Wet or gloved hands must be able to turn a plug's cable nut with 5 N m. The nut itself is hard PA6 and smooth, so it gets a soft outer layer that can't slip or come off. Sizes are from the nut's rear end.
- Nut outside: radius 22 mm at 0, 24.5 mm at 13 mm, 25.5 mm at 31 mm, where it ends.
- Six ribs on it, every 60°, start at 13 mm and grow to 1.2 mm high and 2.2 mm wide at 31 mm.
- The plug's flare next to the front end is 60 mm across; stay inside that.
- Leave the rear edge round the cable hole bare.
- Outdoors, -25 to +40 °C.
- 100,000 a year.

TPE moulded straight onto the finished nut needs no glue or fitting. It closes round the six ribs, which carry the torque: 5 N m at 25.5 mm radius is 196 N, or 33 N a rib. But nut and ribs both taper toward the rear, so their shape doesn't stop the skin from being pulled off backwards. Only a bond does, so the TPE is a grade made to bond to PA6, which common grades don't, and the nuts are clean and dry when it is moulded on.

The skin starts 2.5 mm from the rear end and follows an arc out to 57 mm across at the front, inside the flare. It is 1.8 mm thick at the back and 3 mm at the front, enough to cover the ribs by at least 1.5 mm. The front edge is rounded by only 0.2 mm, as 0.5 mm would leave just 1.2 mm over the ribs there.

For grip, six V-shaped reliefs, about 15 mm wide at the back, deepen toward their tips. They lie midway between the ribs, where the skin has the depth to spare; at least 1 mm remains under them. Rows of nubs 0.25 mm high cover the fields between.

CAD program (CadQuery, mm):

```python
"""Nut grip. The soft skin that is moulded over the nut, clean and dry, in a TPE grade that bonds to PA6."""

from math import cos, radians, sin
import cadquery as cq

NUT_TOP = 31
EDGE = 0.3
FLARE_RS = (30.8, 27)
STUD_MARGIN = 1.2
NECK_END = 13
NECK_R = 22.5
NUT_CORE = [(22, 0), (24.5, NECK_END), (25.5, NUT_TOP)]
RIB_H = 1.2
SKIN = [(24.3, 2.5), (27, 17), (28.5, NUT_TOP)]
VEES, VEE_W, VEE_TIP, VEE_DEPTHS = 6, 15.5, 28.5, (0.2, 1, 1.6)  # the reliefs deepen toward their tips
NUB_BALL_R, NUB_H, NUB_FIRST, NUB_ROW, NUB_STEP, NUB_ROWS = 0.8, 0.25, 3, 1.7, 6, 14


def polar(r, angle, z=0):
    return (r * cos(radians(angle)), r * sin(radians(angle)), z)


def dome(r):
    """Half a ball that faces +x."""
    return cq.Workplane("XY").sphere(r, angle3=180).rotate((0, 0, 0), (0, 0, 1), -90).val()


def nut_body():
    """The outside of the hard nut, with ribs that key the soft grip"""
    body = cq.Workplane("XZ").polyline([(0, 0), *NUT_CORE, (0, NUT_TOP)]).close().revolve()
    (r0, z0), (r1, z1) = NUT_CORE[1:]
    rib = (
        cq.Workplane("XY", origin=(r0, 0, z0))
        .rect(2 * EDGE, 1.5)
        .workplane(offset=z1 - z0)
        .center(r1 - r0, 0)
        .rect(2 * RIB_H, 2.2)
        .loft()
    )
    for angle in range(0, 360, 360 // VEES):
        body = body.union(rib.rotate((0, 0, 0), (0, 0, 1), angle))
    return body


end = SKIN[0][1]


def sleeve(depths):
    start, middle, top = [(r - sunk, z) for (r, z), sunk in zip(SKIN, depths)]
    profile = (
        cq.Sketch()
        .arc(start, middle, top)
        .segment(top, (0, NUT_TOP))
        .segment((0, NUT_TOP), (0, end))
        .segment((0, end), start)
        .assemble()
        .vertices("not <X")
        .fillet(0.2)  # a larger one would bare the ribs' front ends of their 1.5 mm cover
        .reset()
    )
    return cq.Workplane("XZ").placeSketch(profile).revolve()


vee = (
    cq.Workplane("YZ", origin=(NECK_R, 0, 0))
    .polyline([(-VEE_W / 2, end - 0.5), (VEE_W / 2, end - 0.5), (0.3, VEE_TIP), (-0.3, VEE_TIP)])
    .close()
    .extrude(FLARE_RS[0] - NECK_R)
)
vee_floor = sleeve(VEE_DEPTHS)

outline, nubs = cq.Edge.makeThreePointArc(*[cq.Vector(r, z, 0) for r, z in SKIN]), []
for row in range(NUB_ROWS):
    r, z, _ = outline.positionAt((NUB_FIRST + row * NUB_ROW) / outline.Length()).toTuple()
    for angle in range(row % 2 * NUB_STEP // 2, 360, NUB_STEP):
        from_vee = r * sin(radians(abs(angle % (360 / VEES) - 180 / VEES)))
        if from_vee > VEE_W / 2 * (VEE_TIP - z) / (VEE_TIP - end) + STUD_MARGIN:
            nubs.append(cq.Location(polar(r + NUB_H - NUB_BALL_R, angle, z), (0, 0, angle)))

skin = sleeve((0, 0, 0)).rotate((0, 0, 0), (0, 0, 1), 180 / VEES)
for angle in range(180 // VEES, 360, 360 // VEES):
    skin = skin.cut(vee.rotate((0, 0, 0), (0, 0, 1), angle).cut(vee_floor))
skin = skin.cut(nut_body())

nub = dome(NUB_BALL_R)
result = cq.Workplane(obj=skin.val().fuse(*[nub.moved(place) for place in nubs]).clean())
```
